This is the fixed shaft of a hose reel; the spool turns round it. Distances run along it from the spool's middle, positive toward the far side.

- Bearings: bore 25 mm at −40.2 to −33.2 and at 33.2 to 40.2, both free to slide; bore 20 mm at 66.5 to 73.5, located endways.
- Spring arbor: bore 25.3 mm, from −30 to 30, with a keyway for an 8 x 7 key. It puts 16 N m on the shaft.
- Far pedestal: 3 mm sheet from 97 to 100, with a 20.4 mm hole that has two flats 16.4 mm apart. Outside it go a 3 mm washer and two M20 x 1.5 nuts, 10 mm each. Inside it a loose spacer tube, 24 mm outside and 20.4 mm in the bore, fills the shaft from 73.5 to 97; through it the nuts clamp the inner ring of the 20 mm bearing.
- Near end: an inlet fitting enters with a pilot 15.94 mm in diameter and 30 mm long, then an M10 tip 15 mm long. It carries this end and must not pull out.

Nothing may stand past the near bearing's outer face. 4,000 a year.

The bearings set the outside: 24.99 mm for the two that slide, then a shoulder at 66.5 that locates the third on 19.99 mm. The end carries the M20 thread and runs to 125, 2 mm past the nuts. Flats 16 mm apart start at 96, so they pass right through the pedestal sheet. Spread over half of each 12 mm flat, 16 N m presses on the sheet with a peak of about 220 MPa.

At the near end a reamed socket, 16 mm in diameter and 32 mm deep, takes the pilot with 0.06 mm of play. An M10 thread beyond it holds the tip.

The keyseat is 32 mm long and 4 mm deep, centred at 12 and not at 0. So it starts 3 mm beyond the socket; over the socket only 0.5 mm of wall would be left under it. The key sees 1,280 N on 3 x 24 mm, 18 MPa.

It is turned from 11SMnPb30 between chuck and centre, bored, tapped, milled and zinc plated.

CAD program (OpenSCAD, mm):

```openscad
// Shaft. Stands still: a socket and a tapped hole for the stem, bearing seats, a keyseat for the arbor, and a threaded end with two flats.

$fn = 96;
eps = 0.01;

FRAME_Y = 100;
PED_T = 3;
SPOOL_T = 1.2;
FLOOR_Y = 35;
SPIGOT_L = 3;
// 6805 and 6804, sealed: bore, ring edges, outside, width
NEAR_BEARING = [25, 28.8, 29.2, 37, 7];
FAR_BEARING = [20, 23.8, 24.2, 32, 7];
// g6, for inner rings that slide
SHAFT_D = NEAR_BEARING[0] - 0.01;
END_D = FAR_BEARING[0] - 0.01;
SOCKET_BORE = 16;
SOCKET_L = 32;
SOCKET_TAP_L = 48;
SOCKET_DRILL_L = 52;
// DIN 6885 A
KEY_W = 8;
KEY_H = 7;
KEY_L = 32;
KEY_DEPTH = 4;
KEY_Y = 12;
END_FLATS = 16;
END_Y = 125;
TIP_THREAD = 10;
TIP_CORE = 8.5;
RATCHET_Y = 73.5;
INNER_Y = FRAME_Y - PED_T;
DISH_Y = FLOOR_Y + SPOOL_T;
SPIGOT_Y = DISH_Y - SPIGOT_L;
SHAFT_Y = -SPIGOT_Y - NEAR_BEARING[4];
SHOULDER_Y = RATCHET_Y - FAR_BEARING[4];
FLATS_Y = INNER_Y - 1;

floor_y = SHAFT_Y + SOCKET_L;
tapped = SHAFT_Y + SOCKET_TAP_L;
drilled = SHAFT_Y + SOCKET_DRILL_L;
cone = tan(20) / 2;

outside = [
    [SHAFT_D - 1, SHAFT_Y],
    [SHAFT_D, SHAFT_Y + 0.5],
    [SHAFT_D, SHOULDER_Y - 0.7],
    [SHAFT_D - 1.4, SHOULDER_Y],
    [END_D, SHOULDER_Y],
    [END_D, END_Y - 1],
    [END_D - 2, END_Y],
    [0, END_Y]
];
inside = [
    [0, drilled + TIP_CORE * cone],
    [TIP_CORE, drilled],
    [TIP_CORE, tapped],
    [TIP_THREAD, tapped],
    [TIP_THREAD, floor_y + (SOCKET_BORE - TIP_THREAD) * cone],
    [SOCKET_BORE, floor_y],
    [SOCKET_BORE, SHAFT_Y]
];

// A solid of revolution about z from [diameter, z] corners.
module turned(profile) {
    rotate_extrude()
        polygon([for (p = profile) [p[0] / 2, p[1]]]);
}

module keyseat() {
    translate([SHAFT_D / 2 - KEY_DEPTH, 0, KEY_Y])
        rotate([0, 90, 0])
            linear_extrude(KEY_H)
                hull()
                    for (side = [-1, 1])
                        translate([side * (KEY_L - KEY_W) / 2, 0])
                            circle(d = KEY_W);
}

module flats() {
    for (angle = [0, 180])
        rotate([0, 0, angle])
            translate([END_FLATS / 2, -END_D / 2, FLATS_Y])
                cube([END_D, END_D, END_Y - FLATS_Y + eps]);
}

difference() {
    turned(concat(outside, inside));
    keyseat();
    flats();
}
```
